Inside a camera head's column, this piece carries the tilt drive. Datum: centre of the deck's top; x along the tilt shaft, z up.

- Deck: M4 threads at (-39, 31), (-39, 39), (30, 43); 4 mm dowels, 8 proud, at (-27.5, 30), (-27.5, 46).
- Shaft: 25 across, z 145. Its stop screw at x -27.5 points up when level; head 8.5 across, top 16.5 from the axis. Stop it 3° past ±90°.
- Worm: upright, y 38.06; flanged 19 mm bearings seat at z 120 and 170; thrust 366 N. Mesh adjustable ±0.5 in y, from above.
- NEMA 17 motor: face up, z 85, entering sideways.
- Encoder reader: back at x -17, screws at y ±5.5, z 116.
- Board shelf: z 179, M4 screws at (-27.5, 31), (-27.5, 45).
- Column bore 127.
- 50 a year.

Worm, motor, reader and stops must keep their places relative to each other while the mesh is set, so one piece holds them all. I mill it from a 6061 block, from several sides, and ream both bearing seats in line.

A spine 11 × 28 rises beside the gear. The worm's thrust acts 27.5 from its middle: 10 N·m, or 18 MPa. Two 6 mm ears hold the bearings. The motor's shelf is an open fork, so the motor slides in from the side after its coupling.

Round the shaft lies a cradle with a 27 bore, cut off 5.1 below the axis. The two horns left there catch the stop screw's head at 93° each way.

Heel and toe, 12 thick, take the deck screws from above. Their holes, and those for the dowels, are slots 1 mm longer than wide along y. The dowels guide the frame straight while it slides into mesh.

The model, in FreeCAD:

```python
"""Tilt frame. A spine on heel and toe, with a fork for the motor, two ears for the worm, and a cradle whose horns are the hard stops. The origin is the centre of the deck's top, with x along the tilt shaft and z up."""

import math
import FreeCAD as App
import Part
from FreeCAD import Vector

CLEAR = {3: 3.4, 4: 4.5, 5: 5.5, 6: 6.6, 8: 9, 10: 11}  # clearance holes, ISO 273
GLUE_GAP = 0.03
BASE_TOP = 625
PAN_BEARING = (40, 62, 12)
PAN_BUSH_L = 27
PAN_HUB_Z = BASE_TOP + 1
PAN_BEARING_Z = PAN_HUB_Z + 10
PAN_BUSH_Z = PAN_BEARING_Z + PAN_BEARING[2]
PAN_WHEEL_Z = PAN_BUSH_Z + PAN_BUSH_L + PAN_BEARING[2]
DRIVE_DECK_T = 8
DRIVE_DECK_PILOT = 2
DRIVE_DECK_Z = PAN_WHEEL_Z + DRIVE_DECK_PILOT
DRIVE_DECK_TOP = DRIVE_DECK_Z + DRIVE_DECK_T
MODULE = 1
TEETH = 60
WORM_D = 16
LEAD_ANGLE = math.degrees(math.asin(MODULE / WORM_D))
WORM_LEAD = math.pi * MODULE / math.cos(math.radians(LEAD_ANGLE))
GEAR_D = TEETH * WORM_LEAD / math.pi
WORM_OFFSET = (GEAR_D + WORM_D) / 2
GEAR_W = 10
SHAFT_D = 25
FLAT = 1
WORM_BEARING = (8, 19, 6)
EAR_IN, EAR_OUT, EAR_W = 19, 25, 25
STEPPER_S = 42.3
STEPPER_PITCH = 31
STEPPER_PILOT = 22
STEPPER_WALL = 6
SPINE_X, SPINE_Y, SPINE_TOP, TILT_MOTOR_Z = (-33, -22), (24, 52), 876, 782
FRAME_HEEL, FRAME_TOE, FRAME_FOOT_T = ((-44, SPINE_X[0]), (24, 44)), ((SPINE_X[1], 35), (37, 49)), 12
FRAME_BOLTS, SHELF_BOLTS = [(-39, 31), (-39, 39), (30, 43)], [(-27.5, 31), (-27.5, 45)]
DOWEL = (4, 16)
FRAME_DOWELS = [(-27.5, 30), (-27.5, 46)]
MESH_SET = 0.5  # the frame slides so far each way in its slots; it is tightened from above with a foil of 0.05 in the mesh, once the tilt shaft is in
DOWEL_SLIP = DOWEL[0] + 0.03  # the dowels are tight in the deck, and slip into the frame
CRADLE_W = 44
CRADLE_DROP = 38
CRADLE_BORE = 27
STOP_OVER = 3
CODE_RING, READER, READER_R, READER_HOLES = (41, 56, 3), (14, 18, 8), 27.5, [(1.5, -5.5), (1.5, 5.5)]
TILT_Z = 842
SOCKET = {3: (5.5, 2.5), 4: (7, 3), 5: (8.5, 4), 6: (10, 5), 8: (13, 6), 10: (16, 8)}  # ISO 4762: head, key
X, Z = Vector(1, 0, 0), Vector(0, 0, 1)


def grid(u, v):
    return [(a * u / 2, b * v / 2) for a in (-1, 1) for b in (-1, 1)]


def plate(xs, *corners):
    """A plate across x, with an outline through corners (y, z), or (y, z, radius)."""
    points = [Vector(xs[0], c[0], c[1]) for c in corners]
    shape = Part.Face(Part.makePolygon(points + points[:1])).extrude(X * (xs[1] - xs[0]))
    for y, z, radius in (c for c in corners if len(c) > 2):
        middle = Vector(sum(xs) / 2, y, z)
        shape = shape.makeFillet(radius, [e for e in shape.Edges if e.CenterOfMass.distanceToPoint(middle) < 0.01])
    return shape


def holes(d, depth, way, points):
    """Holes that begin at points and run along way."""
    return [Part.makeCylinder(d / 2, depth, Vector(*point), way) for point in points]


def block(xs, ys, zs):
    return Part.makeBox(*(abs(b - a) for a, b in (xs, ys, zs)), Vector(min(xs), min(ys), min(zs)))


def slot(width, depth, x, y):
    """A slot along y that runs up from the deck."""
    r, low, high = width / 2, y - MESH_SET, y + MESH_SET
    a, b, c, d = Vector(x + r, low, 0), Vector(x + r, high, 0), Vector(x - r, high, 0), Vector(x - r, low, 0)
    edges = [
        Part.LineSegment(a, b).toShape(),
        Part.Arc(b, Vector(x, high + r, 0), c).toShape(),
        Part.LineSegment(c, d).toShape(),
        Part.Arc(d, Vector(x, low - r, 0), a).toShape(),
    ]
    return Part.Face(Part.Wire(edges)).extrude(Z * depth)


def stepper_holes():
    return grid(STEPPER_PITCH, STEPPER_PITCH)


READER_X = -GEAR_W / 2 - CODE_RING[2] - 1 - READER[2]
FORK_GAP = STEPPER_PILOT + 0.4
STOP_TOP = SHAFT_D / 2 - FLAT + 5  # the stop screw's head, from the tilt axis
HORN_DROP = SOCKET[5][0] / 2 + STOP_TOP * math.sin(math.radians(STOP_OVER))
FRAME_SLOTS = ((CLEAR[4], FRAME_FOOT_T, FRAME_BOLTS), (DOWEL_SLIP, DOWEL[1] - DRIVE_DECK_T + 1, FRAME_DOWELS))  # width, depth, places

axis, shelf, top = (z - DRIVE_DECK_TOP for z in (TILT_Z, TILT_MOTOR_Z, SPINE_TOP))
(back, face), (near, far), half = SPINE_X, SPINE_Y, STEPPER_S / 2
horn, low = axis - HORN_DROP, axis - CRADLE_DROP

spine = plate(SPINE_X, (near, 0), (far, 0), (far, top), (near, top), (near, horn, 3.5), (-CRADLE_W / 2, horn), (-CRADLE_W / 2, low, 6), (near, low, 6))
blocks = [block(*foot, (0, FRAME_FOOT_T)) for foot in (FRAME_HEEL, FRAME_TOE)]
blocks.append(block((face, half), (WORM_OFFSET - half, WORM_OFFSET + half - 1), (shelf, shelf + STEPPER_WALL)))
for side in (-1, 1):
    blocks.append(block((face, EAR_W / 2), (WORM_OFFSET - EAR_W / 2, WORM_OFFSET + EAR_W / 2), (axis + side * EAR_IN, axis + side * EAR_OUT)))
blocks.append(block((face, READER_X), (-READER[1] / 2, READER[1] / 2), (axis - READER_R - READER[0] / 2, axis - READER_R + READER[0] / 2)))
frame = spine.fuse(blocks).removeSplitter()

cuts = holes(CRADLE_BORE, face - back, X, [(back, 0, axis)])
cuts += holes(WORM_BEARING[1] + GLUE_GAP, 2 * EAR_OUT, Z, [(0, WORM_OFFSET, axis - EAR_OUT)])
cuts.append(block((-FORK_GAP / 2, half), (WORM_OFFSET - FORK_GAP / 2, WORM_OFFSET + FORK_GAP / 2), (shelf, shelf + STEPPER_WALL)))
cuts += holes(CLEAR[3], STEPPER_WALL, Z, [(u, WORM_OFFSET + v, shelf) for u, v in stepper_holes()])
cuts += holes(CLEAR[3], READER_X - back, X, [(back, v, axis - READER_R - u) for u, v in READER_HOLES])
for width, depth, points in FRAME_SLOTS:
    cuts += [slot(width, depth, *p) for p in points]
cuts += holes(4, 9, -Z, [(*p, top) for p in SHELF_BOLTS])

result = frame.cut(cuts).removeSplitter()
Part.show(result)
```
